Design the end connection between a hoist's cross member and the side wall of its wheel carriage. Measured from the wheel axle, along the carriage and upwards, the cross member is a steel channel, open below, that covers −65 to +95 mm and +15 to +95 mm, with 4 mm walls; the carriage wall offers M10 threads at −88 and +72 mm, each at heights of −32 and +55 mm, and a bearing cap 95 mm across stands out of it round the axle. If one carriage is held while the other is driven, the joint sees about 750 N m about the vertical; it works in acid mist, and 80 are made a year.

The moment about the vertical sets the plate. The bolts stand 160 mm apart along the carriage, so 750 N m becomes 4.7 kN on a pair, or 2.3 kN a bolt, which is little for M10.

The pair at −88 mm lies 23 mm beyond the channel's side. Counting only the channel's 80 mm depth, a 10 mm plate bends there at 4.7 kN × 23 mm ÷ 1333 mm³ = about 80 MPa. The lower bolts ask more of it: they sit 47 mm below the channel's edge, and the one at +72 mm has only a leg 45 mm wide beside the notch. With its full 2.3 kN that leg bends at 2.3 kN × 47 mm ÷ 750 mm³ = about 144 MPa. S235 yields at 235 MPa, so 10 mm is enough.

The plate is 205 × 150 mm and flush with the channel's top and outer side. A notch 100 mm wide, rounded about the axle and open below, clears the bearing cap by 2.5 mm all round. The four holes are 11 mm.

It is a flat outline, so the laser makes it complete. It is tumbled, welded to the channel's end and painted.

The model, in FreeCAD:

```python
"""Cross flange. About the axle, which passes through its notch."""

import FreeCAD as App
import Part
from FreeCAD import Vector

CLEAR = {4: 4.5, 5: 5.5, 6: 6.6, 8: 9, 10: 11, 12: 13.5, 16: 17.5}  # ISO 273 medium
RAIL_TOP = 1780
CARRIAGE_L = 1100
CARRIAGE_TOP = 1955
WHEEL_Y = 455
WHEEL_D = 160
AXLE_Z = RAIL_TOP + WHEEL_D / 2
FLANGE_T, FLANGE_W, FLANGE_H, FLANGE_NOTCH = 10, 205, 150, 100
FLANGE_BOLTS = [(y, z) for y in (367, 527) for z in (1828, 1915)]


def holes(d, depth, spots):
    """Cylinders that start at the spots and run up along Z."""
    return [Part.makeCylinder(d / 2, depth, Vector(*spot)) for spot in spots]


corner = Vector(CARRIAGE_L / 2 - WHEEL_Y - FLANGE_W, CARRIAGE_TOP - AXLE_Z - FLANGE_H, 0)
piece = Part.makeBox(FLANGE_W, FLANGE_H, FLANGE_T, corner)
piece = piece.cut(Part.makeCylinder(FLANGE_NOTCH / 2, FLANGE_T))
piece = piece.cut(Part.makeBox(FLANGE_NOTCH, FLANGE_H, FLANGE_T, Vector(-FLANGE_NOTCH / 2, -FLANGE_H, 0)))
piece = piece.cut(holes(CLEAR[10], FLANGE_T, [(y - WHEEL_Y, z - AXLE_Z, 0) for y, z in FLANGE_BOLTS]))

result = piece.removeSplitter()
Part.show(result)
```
